- Sits on a 12 V motor's shaft and drives a plastic wheel in a toy-car gearbox.
- Datum: motor's front face, heights along the shaft.
- Shaft: 2.3 mm h5, ending at 12.5 mm. Knurl crests are 2.33 mm across from 5.9 to 9.4 mm. The motor's boss ends at 3 mm.
- Mating wheel: acetal, 70 teeth, module 0.7, 20 degrees, shift −0.4, centres 28 mm, from 7.5 to 12.5 mm; ratio 7:1, backlash 0.14 mm. Its teeth are 0.07 mm thinner than shift and backlash alone give, to make room for a pinion tooth thicker by as much.
- Another gear turns 0.8 mm beyond the shaft's end.
- Once fitted, it must pass through a 10.1 mm hole.
- 0.095 N m stalled, 16,000 rpm free, both directions.
- Fitted with a hand press. 200,000 per year.

At stall, 0.095 N m on a 2.3 mm shaft is 83 N at the bore's surface. A plastic hub could creep loose there, so the part is steel. At 200,000 a year, pressing and sintering forms the teeth without cutting them.

The ratio gives 10 teeth. A shift of +0.4 module keeps them almost free of undercut and matches the wheel. The tip diameter is 9.0 mm, which passes the 10.1 mm hole.

The length is 7 mm: 5 mm for the mesh and 2 mm more to cover the whole knurl. Fitted flush with the shaft's end, the pinion stops 2.5 mm above the motor's boss.

The bore is sized to 2.3 mm H7 after sintering. It slides on the plain tip, and only the knurl's crests bite, which spares the 1.7 mm wall under the teeth. A 0.4 mm lead-in starts it on the shaft, and a flat ram can set its depth.

The model, in CadQuery:

```python
"""Pinion. Sintered. A flat ram presses it over the knurl until the ram meets the shaft's end.
z = 0 is the pinion's end toward the motor, 5.5 mm from the motor's front face; +Z points to the shaft's end."""

import math
import cadquery as cq


def polar(radius, angle):
    return radius * math.cos(math.radians(angle)), radius * math.sin(math.radians(angle))


LEAD_IN = 0.4
# gain: tooth thickness, in mm, that the pinion takes from the wheel
MOTOR_STAGE = dict(module=0.7, pinion=10, pressure=20, shift=0.4, addendum=1, dedendum=1.35, backlash=0.14, gain=0.07)
SHAFT_D = 2.3
PINION_L = 7


def tooth_outline(module, pinion, pressure, shift, addendum, dedendum, backlash, gain):
    """Involute teeth with full round roots. The pinion turns a tooth toward +X."""
    pressure, step = math.radians(pressure), 360 / pinion
    pitch_r = module * pinion / 2
    base_r = pitch_r * math.cos(pressure)
    tip_r = module * (pinion / 2 + shift + addendum)
    root_r = module * (pinion / 2 + shift - dedendum)
    thickness = (module * math.pi - backlash) / 2 + 2 * shift * module * math.tan(pressure) + gain

    def roll(radius):
        return math.acos(min(base_r / radius, 1))

    def half_angle(radius):
        return math.degrees(thickness / (2 * pitch_r) + math.tan(pressure) - pressure - math.tan(roll(radius)) + roll(radius))

    def root_under(radius):
        """The bottom of the round that leaves both flanks of a gap at that radius, tangent to them."""
        gap = math.radians(step / 2 - half_angle(radius))
        return radius * (math.cos(gap) - math.sin(gap) * math.tan(math.pi / 4 - (gap + roll(radius)) / 2))

    foot_r = min((root_r + module * k / 200 for k in range(200)), key=lambda radius: abs(root_under(radius) - root_r))
    radii = [foot_r + (tip_r - foot_r) * (k / 4) ** 1.5 for k in range(5)]
    outline = cq.Workplane("XY")
    for k in range(pinion):
        middle = k * step
        rising = [polar(radius, middle - half_angle(radius)) for radius in radii]
        falling = [polar(radius, middle + half_angle(radius)) for radius in reversed(radii)]
        outline = (
            outline.spline(rising)
            .threePointArc(polar(tip_r, middle), falling[0])
            .spline(falling)
            .threePointArc(polar(root_r, middle + step / 2), polar(foot_r, middle + step - half_angle(foot_r)))
        )
    return outline.close()


bore = SHAFT_D / 2
shaft_hole = (
    cq.Workplane("XZ")
    .polyline([(0, 0), (bore + LEAD_IN, 0), (bore, LEAD_IN), (bore, PINION_L), (0, PINION_L)])
    .close()
    .revolve(360, (0, 0, 0), (0, 1, 0))
)

result = tooth_outline(**MOTOR_STAGE).extrude(PINION_L).cut(shaft_hole)
```
